A square steel tube, 70 mm with faces flat over 46, is pulled in and out by hand inside a larger one with 82 mm inside. This pad guides it at the mouth, on the left, right and top: three per machine, 450 a year.

- Gap between the tubes: 6 mm. Shims of up to 1.6 mm go behind the pad; 0.8 is normal.
- A steel frame 4 mm thick lies round the pad and takes its drag. Two M6 screws hold the frame, 46 mm apart across the tube, level with the pad's middle; each needs an ear 14 mm wide.
- The mouth is 42 mm ahead of the pad's centre. The larger tube is flat over 74 mm.
- At the sides a 16 mm locking pin passes 14 mm behind the centre.
- Stroke 400 mm, without load. Standing still, twist presses about 11 kN on one half of the face.
- Grit and rain; no greasing.

It slides dry and wet and must not score the tube, so I take acetal, cut from 5 mm sheet. With a 0.8 mm shim it fills 5.8 of the 6 mm gap and stands 1.8 mm proud of the steel frame. That is the wear it has before steel meets steel. Thicker shims, up to 1.6 mm, make up for the first 0.8 mm of it; after that the tube gains play.

The face is 50 × 56 mm. Under twist one half carries the load: 11,000 N on about 1,080 mm² of contact is 10 MPa on average, and perhaps double at the edge.

A round-ended notch in each long side makes room for the frame's ears, so the screws need no holes in the pad and the drag goes into the frame over the pad's whole end. With 28 mm ahead of its centre, the pad leaves 14 mm for the frame up to the mouth. An 18 mm hole lets the 16 mm locking pin through without touching. The top pad has it too, so there is one kind.

The part in build123d (millimetres):

```python
"""Nose pad."""

from build123d import *

CLEAR = {3: 3.4, 4: 4.5, 5: 5.5, 6: 6.6, 8: 9, 10: 11, 12: 13, 16: 17.5}  # ISO 273
PAD_T, PAD_WEAR = 5, 1.2
PAD_SINK = 9 + 2 * PAD_WEAR
NOSE_PAD = (50, 56, 46)
TAIL_PAD = (46, 50, 24)
NOSE_PAD_X = 107
KEEPER_PLAY = 0.3
KEEPER_EAR = 14
HAND_PIN_X = 121
HAND_PIN = 16
DOWN = (Align.CENTER, Align.CENTER, Align.MAX)
CUT = Mode.SUBTRACT


def drill(places, diameter, depth):
    with Locations(*places):
        Cylinder(diameter / 2, depth, align=DOWN, mode=CUT)


def pad_outline(size, play=0):
    """The pads at the mouths are notched for their keepers' ears."""
    across, along, pitch = size
    with BuildSketch() as face:
        Rectangle(across + play, along + play)
        if size is not TAIL_PAD:
            with Locations(*[(s * (pitch + KEEPER_EAR) / 2, 0) for s in (-1, 1)]):
                SlotCenterToCenter(KEEPER_EAR, KEEPER_EAR + KEEPER_PLAY - play, mode=CUT)
    return face.sketch


size = NOSE_PAD
thickness = PAD_T

with BuildPart() as pad:
    extrude(pad_outline(size), amount=thickness)
    if size is TAIL_PAD:
        with Locations(*[(s * size[2] / 2, 0, thickness) for s in (-1, 1)]):
            CounterSinkHole(CLEAR[4] / 2, PAD_SINK / 2, counter_sink_angle=90) if thickness == PAD_T else Hole(CLEAR[4] / 2)
    if size is NOSE_PAD:
        drill([(0, HAND_PIN_X - NOSE_PAD_X, thickness)], HAND_PIN + 2, thickness)

result = pad.part
```
